From the table of a motor slide that tracks a seam, this piece carries a welding head below and to one side. With the table's centre as origin, four M6 screws hold it at (±56, ±34) mm. The head's tilt clamp sits at (90, -240), on a round face of 90 mm, and is drawn tight by a 20 mm stud with a flat 8 mm from its axis, which must not turn. A bar 30 mm wide and 25 mm high, which bears the flux hopper, is welded on with its middle at x = -14 and its top at y = 85. Head and hopper, with flux and leads, pull down with 350 N, about 100 mm in front of the piece; the slide has to move all of it, and twelve are made a year.

Every kilogram here rides on the tracking slide, so I use a flat plate of aluminium 6061-T6. At 15 mm thick it weighs about 1.7 kg, where steel would weigh 4.9 kg.

The top is 130 mm wide to take the four screws. From there the plate slants down to a round end of 90 mm, the size of the clamp's face. It reaches up to y = 93, which leaves 8 mm above the bar for its weld.

The stud's hole is cut as a D, with 0.2 mm of play. The stud can't turn in it, so tilting the head can't loosen the clamp. A laser cuts that shape along with the outline, and the screw holes are drilled in a jig.

The load bends the plate with 35 N m. Across the stud's hole, about 72 mm of width remain, so the stress is about 13 N/mm². That is low enough for the softer metal beside the weld too.

The model, in build123d:

```python
"""Torch arm."""

from build123d import *

def grid(xs, ys):
    return [(x, y) for x in xs for y in ys]


def both(size):
    return (-size, size)


CLEAR = {3: 3.4, 4: 4.5, 5: 5.5, 6: 6.6, 8: 9, 10: 11, 12: 13.5, 16: 17.5, 20: 22}  # ISO 273 medium
BASE = (350, 130, 16)
BASE_BOLTS = grid(both(56), both(34))
TORCH_ARM_T = 15
TILT_AT = (90, -240)
BOSS_D = 90
STUD_D = 20
STUD_FLAT = 8
HOPPER_MOUTH = -280
HOPPER_AT = (0, 45, 135)
HOPPER_EAR_Y = TILT_AT[1] + HOPPER_AT[1] - HOPPER_MOUTH


def holes(d, points, face=Plane.XY, depth=None):
    """Through holes, or holes of that depth from the face."""
    with Locations(*[face.location * Pos(*point) for point in points]):
        Hole(d / 2, depth)


def span(xs, ys, radius=0, mode=Mode.ADD):
    with Locations((sum(xs) / 2, sum(ys) / 2)):
        if radius:
            RectangleRounded(abs(xs[1] - xs[0]), abs(ys[1] - ys[0]), radius, mode=mode)
        else:
            Rectangle(abs(xs[1] - xs[0]), abs(ys[1] - ys[0]), mode=mode)


def outline(*points, mode=Mode.ADD):
    Polygon(*points, align=None, mode=mode)


def stud_section(play):
    with BuildSketch() as section:
        Circle(STUD_D / 2 + play)
        span((STUD_FLAT + play, STUD_D), both(STUD_D), mode=Mode.SUBTRACT)
    return section.sketch


(x, y), w, r = TILT_AT, BASE[1] / 2, BOSS_D / 2
with BuildPart() as arm:
    with BuildSketch():
        outline((-w, HOPPER_EAR_Y + 8), (-w, -60), (x - r, y + 50), (x - r, y), (x + r, y), (x + r, y + 60), (w, -60), (w, HOPPER_EAR_Y + 8))
        with Locations(TILT_AT):
            Circle(r)
        add(Pos(*TILT_AT) * stud_section(0.2), mode=Mode.SUBTRACT)
    extrude(amount=TORCH_ARM_T)
    holes(CLEAR[6], BASE_BOLTS)

result = arm.part
```
